Eighteen suction cups of an egg gripper hang from the part to be designed here. It also closes the air channels of the plate above it.

- Plate above: 264 x 120 mm, its centre the datum. M3 threads at x ±20, ±96 and ±122, each at y ±24.
- Four M5 screws at (±57, ±16) pass through both and hold them to the gripper's frame.
- Cup stems: M5 thread in sealant, shoulder against the underside. The first 1.3 mm above the shoulder has no thread; the stem ends at 5.6 mm.
- Stems stand in three rows of six at 48 mm pitch, centred.
- A foam seal presses on the upper face, which must be flat.
- Vacuum -30 kPa. Each cup carries a 60 g egg, and the stem is tightened with a screwdriver.
- A robot carries it all: save mass. 100 a year.

The stems decide the thickness. In 4.76 mm sheet they have 4.76 - 1.3 = 3.5 mm of thread, a little over four turns. In 3 mm sheet it would be about two, too few to tighten a stem on its shoulder. The price is about 0.15 kg more, which the gripper can afford.

I take 5052 sheet, which comes flat and needs no machining on its faces. The outline matches the plate above, 264 x 120 mm. The laser cuts the outline and the four 5.5 mm holes for the frame screws. The eighteen M5 threads and twelve 3.4 mm holes are drilled in one jig, so the cups keep their 48 mm pitch.

The twelve M3 screws lie between the rows of cups, where they miss the air channels and need no seals of their own. Vacuum pulls the lid toward the plate, so they have only the foam's push and the small weights to hold. The piece is tumbled.

The part in CadQuery (millimetres):

```python
"""Manifold lid."""

import cadquery as cq

CLEAR = {3: 3.4, 4: 4.5, 5: 5.5, 6: 6.6, 8: 9, 10: 11, 12: 13.5}
THICK = 4.76

EGG_PITCH = 48
EGG_ROWS = (6, 3)
END_X = 57
VACUUM_PLATE, LID_THICK = (264, 120, 8), THICK
LID_SCREWS = [(x, y) for y in (24, -24) for x in (-122, -96, -20, 20, 96, 122)]
STEM_THREAD = (5, 0.8)

result = (
    cq.Workplane("XY")
    .box(*VACUUM_PLATE[:2], LID_THICK, centered=(True, True, False))
    .faces(">Z")
    .workplane(origin=(0, 0, 0))
    .rarray(2 * END_X, 32, 2, 2)
    .hole(CLEAR[5])
    .faces(">Z")
    .workplane(origin=(0, 0, 0))
    .rarray(EGG_PITCH, EGG_PITCH, *EGG_ROWS)
    .hole(STEM_THREAD[0])
    .faces(">Z")
    .workplane(origin=(0, 0, 0))
    .pushPoints(LID_SCREWS)
    .hole(CLEAR[3])
)
```
